Requirements for the front end plate of a slide-in electronics tray. It ties the tray's rails together, rests in the tube, and carries a small tilting camera.

Origin on the tube's axis, y up:
- Tube: 122 mm bore, with O-ring lands of 123 mm near the mouths that must not be scratched when the tube slides over the tray.
- Two rails, 10 mm square, end against its rear at x = ±50, y = -8 mm, each with an M3 thread.
- The camera's bracket bolts to its front with four M3 screws at x = ±38, y = ±12 mm.
- The camera's lead must pass with its 15 x 7.5 mm plug on, together with three thin servo wires, above the bracket, which reaches up to y = 16.5 mm.
- A 12 x 6 mm leak probe is glued to the rear at y = -54 mm.
- Load: about half of a 1 kg tray. Dry air, no heat to carry.

Yearly need: 100.

The plate slides along surfaces that later seal against water, so it should be softer than they are. It carries about 5 N and no heat. A 4 mm ABS sheet does this, cut on a router in one clamping with all its holes and no tooling of its own. It must not be cut by laser: ABS melts to a rough edge, catches fire easily and gives off poisonous fumes.

At 121 mm across it runs in the 122 mm bore with 0.5 mm all round, close enough to keep the camera near the axis.

Six 3.4 mm holes take the two rail screws and the four bracket screws. A bracket nut on the rear reaches about 41 mm from the centre line and the rail starts at 45 mm, so both fit side by side.

The cable opening is a slot of 54 x 16 mm centred at y = 43 mm. It begins at 35 mm, clear above the bracket, and lets the 15 x 7.5 mm plug through, flat or upright. Its width keeps the servo's wires apart from the camera's lead. The bottom stays solid for the leak probe.

The model, in FreeCAD:

```python
"""Front bulkhead."""

import FreeCAD as App
import Part
from FreeCAD import Vector

SIDES = (-1, 1)  # signs of x
ENDS = (-1, 1)  # signs of y: below and above the axis
CLEAR = {2: 2.4, 2.5: 2.9, 3: 3.4, 4: 4.5, 5: 5.5, 6: 6.6, 8: 8.2, 10: 10.2}  # clearance holes, by thread


def grid(x, y):
    return [(s * x / 2, t * y / 2) for s in SIDES for t in ENDS]


BULKHEAD_D = 121
BULKHEAD_T = 4
RAIL = 10
RAIL_X = 50
TRAY_T = 3
RAIL_Z = -TRAY_T - RAIL / 2
MOUNT_SCREWS = (76, 24)
RAILS = [(s * RAIL_X, RAIL_Z) for s in SIDES]
MOUNT_HOLES = grid(*MOUNT_SCREWS)


def slot(length, width, x, y, height):
    r = width / 2
    dx = length / 2 - r
    edges = [
        Part.LineSegment(Vector(x - dx, y - r, 0), Vector(x + dx, y - r, 0)).toShape(),
        Part.Arc(Vector(x + dx, y - r, 0), Vector(x + dx + r, y, 0), Vector(x + dx, y + r, 0)).toShape(),
        Part.LineSegment(Vector(x + dx, y + r, 0), Vector(x - dx, y + r, 0)).toShape(),
        Part.Arc(Vector(x - dx, y + r, 0), Vector(x - dx - r, y, 0), Vector(x - dx, y - r, 0)).toShape(),
    ]
    return Part.Face(Part.Wire(edges)).extrude(Vector(0, 0, height))


bulkhead = Part.makeCylinder(BULKHEAD_D / 2, BULKHEAD_T)
bulkhead = bulkhead.cut(slot(54, 16, 0, 43, BULKHEAD_T))
for x, y in RAILS + MOUNT_HOLES:
    bulkhead = bulkhead.cut(Part.makeCylinder(CLEAR[3] / 2, BULKHEAD_T, Vector(x, y, 0)))

result = bulkhead
Part.show(result)
```
